A tracked vehicle runs on ten twin road wheels. Each consists of two of these parts, bolted back to back on a hub, with the track's guide horns passing between them. The hub has a 125 mm spigot and eight M16 bolts on a 184 mm circle. The horns are 28 mm wide and reach in to a radius of 180 mm; leave them at least 12 mm a side. Rubber is bonded on up to 480 mm outside diameter, and each half should carry at least 60 mm of tread, within 140 mm of the plane where the halves meet. A wheel sees up to 29 kN when its arm hits the stop. Stones and mud get everywhere. We need 400 a year, without a press tool.

At 400 a year without a press tool, I spin the part from 10 mm S355 over a former. That gives web and rim in one piece, with no weld in the path of the load.

The middle is flat and fits over the spigot with a 125.4 mm bore and eight 17.5 mm holes. From a radius of about 119 mm the web bends outward, and from about 178 mm it runs 30 mm from the joint plane. Two halves then leave a 60 mm channel, 16 mm clear on each side of a horn.

The rim is 432 mm across and ends 135 mm from the joint plane, which leaves 24 mm of rubber thickness and room for the tread. The bends have 20 mm inner radii, twice the thickness, so that the metal flows without tearing.

Spinning thins the rim. With a fifth of it gone I estimate 190 MPa at most on the stop, still to be tested. Both halves are the same part, turned round.

The model, in CadQuery:

```python
"""Wheel disc."""

import math
import cadquery as cq

CLEAR = {3: 3.4, 5: 5.5, 6: 6.6, 8: 9, 10: 11, 12: 13.5, 16: 17.5, 20: 22}
RIM_D = 432
TWIN_GAP = 30
TWIN_HALF = 135
WHEEL_BOLTS, WHEEL_PCD, WHEEL_T = 8, 184, 10
HUB_D = 125

BEND_R = 2 * WHEEL_T  # inner radius of each bend
bore_r = HUB_D / 2 + 0.2
rim_r = RIM_D / 2
lean = WHEEL_T * math.tan(math.atan2(TWIN_GAP, 172 - 128) / 2)

# The corners of the strip's skin, and those of its other side
skin = [(bore_r, 0), (128, 0), (172, TWIN_GAP), (rim_r, TWIN_GAP), (rim_r, TWIN_HALF)]
back = [
    (bore_r, WHEEL_T),
    (128 - lean, WHEEL_T),
    (172 - lean, TWIN_GAP + WHEEL_T),
    (rim_r - WHEEL_T, TWIN_GAP + WHEEL_T),
    (rim_r - WHEEL_T, TWIN_HALF),
]
bends = [
    (skin[1], BEND_R + WHEEL_T),
    (back[1], BEND_R),
    (skin[2], BEND_R),
    (back[2], BEND_R + WHEEL_T),
    (skin[3], BEND_R + WHEEL_T),
    (back[3], BEND_R),
]

section = cq.Sketch().polygon([*skin, *reversed(back), skin[0]])
for corner, radius in bends:
    section = section.reset().vertices(cq.selectors.NearestToPointSelector(corner)).fillet(radius)
section.reset()

disc = cq.Workplane("XZ").placeSketch(section).revolve(360, (0, 0, 0), (0, 1, 0))

bolt_holes = (
    cq.Workplane("XY")
    .polarArray(WHEEL_PCD / 2, 22.5, 360, WHEEL_BOLTS)
    .circle(CLEAR[16] / 2)
    .extrude(WHEEL_T)
)

result = disc.cut(bolt_holes)
```
